When the lid of a screw feeder is opened to 100 degrees, a bracket on the rear panel must catch it there. With y back and z up from the hinge pin, the panel's face is at y −5.5 with M4 threads at x ±23, z −28.5, and two hinges leave 80 mm free between them; the shut lid's 3 mm flange has its outer face in the panel's plane, flat from z 0.5 to 22.5, and its lower end swings within 8.5 mm of the pin. A careless push of 10 N on the lid's free edge, 407 mm from the pin, must not bend the bracket; 400 are needed a year, for indoor use.

The open lid's flange lies almost level behind the hinges, so a bracket with an upright edge can catch it from below. A Z of 3 mm sheet does this with two bends and no tooling.

The edge stands 24 mm behind the panel and meets the flat of the flange 17.8 mm from the pin. The push becomes 10 x 407/17.8 = 230 N there. The edge's height, 30.8 mm above the screws, sets the 100 degrees.

Acting straight down at worst, 230 N gives 230 x 22.5/(67 x 3²/6) = 51 MPa at the screw holes. That is a seventh of S355's yield, a reserve for a lid thrown open.

The foot runs 25 mm below the screws. It bears on the panel there, so the two screws share only 230 x 24/25 = 220 N.

The bracket is 76 mm wide, 2 mm clear of each hinge. Its step passes 3.5 mm under the flange's swing.

CAD program (OpenSCAD, mm):

```openscad
// Lid stop. The open lid's flange lands on its upper edge
// The origin lies on the panel's face, midway between the screws: y -5.5, z -28.5 from the hinge pin
// TOP and the names in _Z are heights over the floor

$fn = 96;
eps = 0.01;

CLEAR_4 = 4.5;  // ISO 273 medium
CORNER_R = 3;  // on sheet corners that a hand meets
HEIGHT = 200;
BASE_Z = 75;
TOP = BASE_Z + HEIGHT;
LID_FLANGE = 28;
HINGE_BARREL = 11;
HINGE_Z = TOP - LID_FLANGE - 0.5;
LID_STOP_W = 76;
LID_STOP_T = 3;
LID_STOP_BEND = 6;  // inside radius
LID_STOP_REACH = 24;
LID_STOP_TAIL = 25;
LID_STOP_HOLES = 46;
LID_STOP_SCREW_Z = 218;
LID_OPEN = 100;
LID_STOP_Z = HINGE_Z + HINGE_BARREL / 2 / sin(LID_OPEN)
    + (LID_STOP_REACH - HINGE_BARREL / 2) / tan(LID_OPEN);

near = LID_STOP_T / 2;
far = LID_STOP_REACH - LID_STOP_T / 2;
step = 15;
upper = LID_STOP_Z - LID_STOP_SCREW_Z;
bend_r = LID_STOP_BEND + LID_STOP_T / 2;  // on the middle line

function arc(c, r, from, to, n = $fn / 4) =
    [for (i = [0:n]) let (a = from + (to - from) * i / n) c + r * [cos(a), sin(a)]];

// One face of the sheet, at distance o from its middle line
function face(o) = concat(
    [[near - o, -LID_STOP_TAIL]],
    arc([near + bend_r, step - bend_r], bend_r + o, 180, 90),
    arc([far - bend_r, step + bend_r], bend_r - o, 270, 360),
    [[far - o, upper]]
);

function reversed(v) = [for (i = [len(v) - 1:-1:0]) v[i]];

// The section of the sheet, y to the right and z up
module folded() {
    polygon(concat(face(LID_STOP_T / 2), reversed(face(-LID_STOP_T / 2))));
}

// The sheet seen from the front, with its rounded corners
module outline() {
    offset(r = CORNER_R) offset(delta = -CORNER_R)
        translate([-LID_STOP_W / 2, -LID_STOP_TAIL])
            square([LID_STOP_W, LID_STOP_TAIL + upper]);
}

module stop() {
    difference() {
        intersection() {
            rotate([90, 0, 90])
                linear_extrude(LID_STOP_W + 2 * eps, center = true)
                    folded();
            translate([0, LID_STOP_REACH + eps, 0])
                rotate([90, 0, 0])
                    linear_extrude(LID_STOP_REACH + 2 * eps)
                        outline();
        }
        for (s = [-1, 1])
            translate([s * LID_STOP_HOLES / 2, -eps, 0])
                rotate([-90, 0, 0])
                    cylinder(d = CLEAR_4, h = LID_STOP_T + 2 * eps);
    }
}

stop();
```
